Each of four gripper fingers swings down beside a carton and steadies it with a suction cup. All sizes are from the hinge axis.

The hinge is a fixed 10 mm pin in a fork with a 44.85 mm gap; it runs in two bronze bushes, 12 mm outside and 20 mm long. An air cylinder pushes 95 mm above it through a rod eye, 16 mm wide and 26 mm across, on a 10 mm pin that must not wander out. The cup's holder has an M16 × 1.5 thread and sits 285 mm below, pointing at the carton.

The cup can pull with 240 N while the cylinder stands at its end stop. The finger swings by about 30°, once a cycle, in a damp hall, and its weight counts against the payload. Plan for 1,600 a year.

A straight lever needs no more than a piece of bar. I saw it 444 mm long from 44.45 × 25.4 mm flat bar in 6061-T6. The bar's width fits the fork with 0.2 mm on each side, so its own flanks guide it.

The cup's pull bends it most at the hinge: 240 N × 0.285 m = 68 N m. With the 12 mm bush hole taken out, that is 16 MPa, so aluminium is ample and keeps the weight down.

The top is slotted 16.3 mm wide for the rod eye, which leaves two 14 mm cheeks. Their pin hole is reamed 0.03 mm under size, so the pin stays put by its press fit. The cup's thread goes right through the bar's 25.4 mm. The bar runs on 50 mm past the cup. It stays bare, as 6061 stands up to damp air and paint would get into the holes.

The model, in build123d:

```python
"""Finger."""

import math
from typing import NamedTuple
from build123d import *

def near(y, x=0, z=0):
    """A face that looks toward -y, where the carton is; its own axes are x and z."""
    return Plane((x, y, z), (1, 0, 0), (0, -1, 0))


def spun(plane, angle):
    return Plane(plane.location * Rot(0, 0, angle))


CENTRE = [(0, 0)]
COARSE = {3: 0.5, 4: 0.7, 5: 0.8, 6: 1, 8: 1.25, 10: 1.5, 12: 1.75, 16: 2, 20: 2.5, 24: 3}
STOCK = 3  # machining stock on cast faces
LEAD_IN = 0.8  # chamfer on seats and turned edges
TIGHT = 0.03  # interference of a bought bearing ring or dowel in its seat


class Holes(NamedTuple):
    """Holes into a face. The depth of a tapped one is its thread's; sink is a counterbore's diameter and depth."""
    plane: Plane
    at: list
    d: float
    depth: float
    kind: str = "drill"
    through: bool = False
    sink: tuple = (0, 0)
    fine: float = 0

    @property
    def pitch(self):
        return self.fine or COARSE[self.d]

    @property
    def drill_d(self):
        if self.kind == "ream":
            return round(self.d - 0.2, 1) if self.d < 13 else round(2 * self.d - 0.9) / 2
        return round(self.d - self.pitch + 0.01, 1) if self.kind == "tap" else self.d

    @property
    def drill_depth(self):
        return self.depth + (0 if self.through or self.kind == "drill" else 2 * self.pitch if self.kind == "tap" else 1)


class Seat(NamedTuple):
    """A round recess or bore below a face; cored is the diameter that is open already."""
    plane: Plane
    d: float
    depth: float
    cored: float = 0
    fit: bool = False
    is_sharp: bool = False  # a fit that lies too deep for the chamfer mill

    @property
    def lead_in(self):
        return LEAD_IN * (self.fit and not self.is_sharp)


class Pad(NamedTuple):
    """A round face that is milled flat; inside the diameter inner there is no metal."""
    plane: Plane
    d: float
    inner: float = 0
    stock: float = STOCK


class BackPad(NamedTuple):
    """A round face on the other side of a wall of that depth, milled through its bore."""
    plane: Plane
    d: float
    depth: float
    bore: float


class Spigot(NamedTuple):
    """A fitting outside diameter below a face, cut from the cast diameter."""
    plane: Plane
    d: float
    depth: float
    cast: float


class Slot(NamedTuple):
    """A straight cut with round ends along the face's own x."""
    plane: Plane
    length: float
    width: float
    depth: float


class Notch(NamedTuple):
    """A V with round ends along the face's own x."""
    plane: Plane
    length: float = 10
    depth: float = 2
    angle: float = 120


PLUG = dict(d=16, kind="tap", through=True, fine=1.5)  # the thread for the cup's holder, M16 x 1.5
FINGER_BAR = (44.45, 25.4)
FINGER_LEVER = 95
FINGER_DROP = 335
FINGER_CUP = 285


def belt(outline, grow=0):
    """The face inside a belt led anticlockwise round circles (x, y, r); a negative r is a hollow. A bare number is an arc of that radius between its neighbours."""
    circles = []
    for k, entry in enumerate(outline):
        if not isinstance(entry, tuple):
            (ax, ay, ar), (bx, by, br) = outline[k - 1], outline[(k + 1) % len(outline)]
            span, to_a, to_b = math.hypot(bx - ax, by - ay), abs(entry - ar), abs(entry - br)
            way = math.atan2(by - ay, bx - ax) + math.copysign(math.acos((span**2 + to_a**2 - to_b**2) / (2 * span * to_a)), entry)
            entry = (ax + to_a * math.cos(way), ay + to_a * math.sin(way), entry)
        circles.append((entry[0], entry[1], entry[2] + grow))
    pairs = list(zip(circles, circles[1:] + circles[:1]))
    normals = [math.atan2(b[1] - a[1], b[0] - a[0]) - math.acos(round((a[2] - b[2]) / math.dist(a[:2], b[:2]), 11)) for a, b in pairs]
    on = lambda c, angle: Vector(c[0] + c[2] * math.cos(angle), c[1] + c[2] * math.sin(angle))
    edges = []
    for k, (a, b) in enumerate(pairs):
        sweep_angle = (normals[k] - normals[k - 1]) % math.copysign(math.tau, a[2])
        edges.append(Edge.make_three_point_arc(*(on(a, normals[k - 1] + sweep_angle * f) for f in (0, 0.5, 1))))
        if (on(a, normals[k]) - on(b, normals[k])).length > 1e-4:
            edges.append(Edge.make_line(on(a, normals[k]), on(b, normals[k])))
    return Face(Wire(edges))


def cutter(points):
    """The room that a tool of this half section (radius, z) clears."""
    return Solid.revolve(Face(Wire.make_polygon([(r, 0, z) for r, z in dict.fromkeys(points)])), 360, Axis.Z)


def machine(features):
    """Cuts the features from the part that is being built."""
    for f in features:
        if isinstance(f, Slot):
            extrude(f.plane * belt([(-f.length / 2, 0, f.width / 2), (f.length / 2, 0, f.width / 2)]), f.depth, dir=-f.plane.z_dir, mode=Mode.SUBTRACT)
            continue
        if isinstance(f, Notch):
            half = f.depth * math.tan(math.radians(f.angle / 2))
            vee = Face(Wire.make_polygon([(0, -half, 0), (0, half, 0), (0, 0, -f.depth)]))
            extrude(f.plane * vee, f.length / 2, both=True, mode=Mode.SUBTRACT, clean=False)
            end = Solid.revolve(Face(Wire.make_polygon([(0, 0, 0), (0, -half, 0), (0, 0, -f.depth)])), 180, Axis.Z)
            add([end.moved(f.plane.location * Rot(0, 0, angle) * Pos(f.length / 2, 0)) for angle in (0, 180)], mode=Mode.SUBTRACT, clean=False)
            continue
        r = f.d / 2
        if isinstance(f, Pad):
            points = [(0, 0), (r, 0), (r, f.stock + 1), (0, f.stock + 1)]
        elif isinstance(f, BackPad):
            points = [(0, -f.depth), (r, -f.depth), (r, -f.depth - STOCK - 1), (0, -f.depth - STOCK - 1)]
        elif isinstance(f, Spigot):
            points = [(r - LEAD_IN, 0), (r, -LEAD_IN), (r, -f.depth), (f.cast / 2 + 1, -f.depth), (f.cast / 2 + 1, 0)]
        elif isinstance(f, Seat):
            points = [(0, 0), (r + f.lead_in, 0), (r, -f.lead_in), (r, -f.depth), (0, -f.depth)]
        else:
            mouth = [(f.sink[0] / 2, 0), (f.sink[0] / 2, -f.sink[1]), (r, -f.sink[1])] if f.sink[0] else [(r, 0)]
            point = [(0, -f.depth)] if f.through else [(f.drill_d / 2, -f.depth), (f.drill_d / 2, -f.drill_depth), (0, -f.drill_depth - 0.3 * f.drill_d)]
            points = [(0, 0), *mouth, (r, -f.depth), *point]
        tool = cutter(points)
        add([tool.moved(f.plane.location * Pos(*at)) for at in getattr(f, "at", CENTRE)], mode=Mode.SUBTRACT, clean=False)


def side_face(x, z=0):
    return Plane((x, 0, z), (0, 1, 0), (1, 0, 0))


HINGE_PIN = 10
TONGUE = 16
CLEVIS_TOP = 14
clevis = lambda width, thick, z, pin: [Slot(spun(near(-thick / 2, 0, z), 90), 2 * CLEVIS_TOP + 4, TONGUE + 0.3, thick + 0.5), Holes(side_face(width / 2, z), CENTRE, pin - TIGHT, width, "ream", True)]
FINGER_CUTS = [*clevis(*FINGER_BAR, FINGER_LEVER, HINGE_PIN), Holes(side_face(FINGER_BAR[0] / 2), CENTRE, 12, FINGER_BAR[0], "ream", True),
               Holes(near(-FINGER_BAR[1] / 2, 0, -FINGER_CUP), CENTRE, depth=FINGER_BAR[1], **PLUG)]
features = FINGER_CUTS
width = FINGER_BAR[0]
y = (-FINGER_BAR[1] / 2, FINGER_BAR[1] / 2)
z = (-FINGER_DROP, FINGER_LEVER + CLEVIS_TOP)
features = features

with BuildPart() as piece:
    with Locations((0, y[0], z[0])):
        Box(width, y[1] - y[0], z[1] - z[0], align=(Align.CENTER, Align.MIN, Align.MIN))
    machine(features)

result = piece.part
```
